Friction holds a monitor's screen at the angle the user leaves it, and this part makes that friction. It sits in three joints: two in the tilt, two in the pivot and one in the swivel, so we need 500,000 a year.

In each joint it is pressed against a zinc-plated steel plate that has a round 11 mm hole and turns. The axle's neck is 10.8 mm round with two flats 8 mm apart. The part must not turn on it, because a lock nut presses on the outer one through disc springs of 16 or 18 mm outside diameter. The tilt joint leaves 2 mm for it between two plates.

The clamp force is 350 N in the tilt and 780 N in the pivot. We want about 1 and 2 N m from a pair, smooth and without squeal, with greased faces.

Phosphor bronze slides on plated steel without seizing, and greased it gives a friction coefficient of about 0.15.

With 24 mm outside and an 11 mm hole the mean rubbing radius is 9.15 mm. A pair then gives 2 x 0.15 x 350 x 9.15 = 0.96 N m in the tilt and 2.1 N m in the pivot, as asked. The pressure at 780 N is about 2 MPa, which is mild. The diameter also supports the largest spring, 18 mm, with 3 mm to spare all round.

The hole has two flats 8.15 mm apart, 0.15 mm more than the neck's. The washer slips on by hand but can't turn, so the nut never feels the motion.

The thickness is the 2 mm that the tilt joint leaves. Flat and of one thickness, it is blanked and pierced from strip, then tumbled so that no burr scores the plate.

The part in CadQuery (millimetres):

```python
"""Friction washer."""

import cadquery as cq

FRICTION_D = 24
FRICTION_T = 2
NECK_CLEAR = 11
KEY_HOLE = (NECK_CLEAR, 8.15)


def double_d(d, flats, t):
    section = cq.Workplane("XY").rect(flats, 2 * d).extrude(t)
    return cq.Workplane("XY").circle(d / 2).extrude(t).intersect(section)


washer = (
    cq.Workplane("XY")
    .circle(FRICTION_D / 2)
    .extrude(FRICTION_T)
    .cut(double_d(*KEY_HOLE, FRICTION_T))
)

result = washer
```
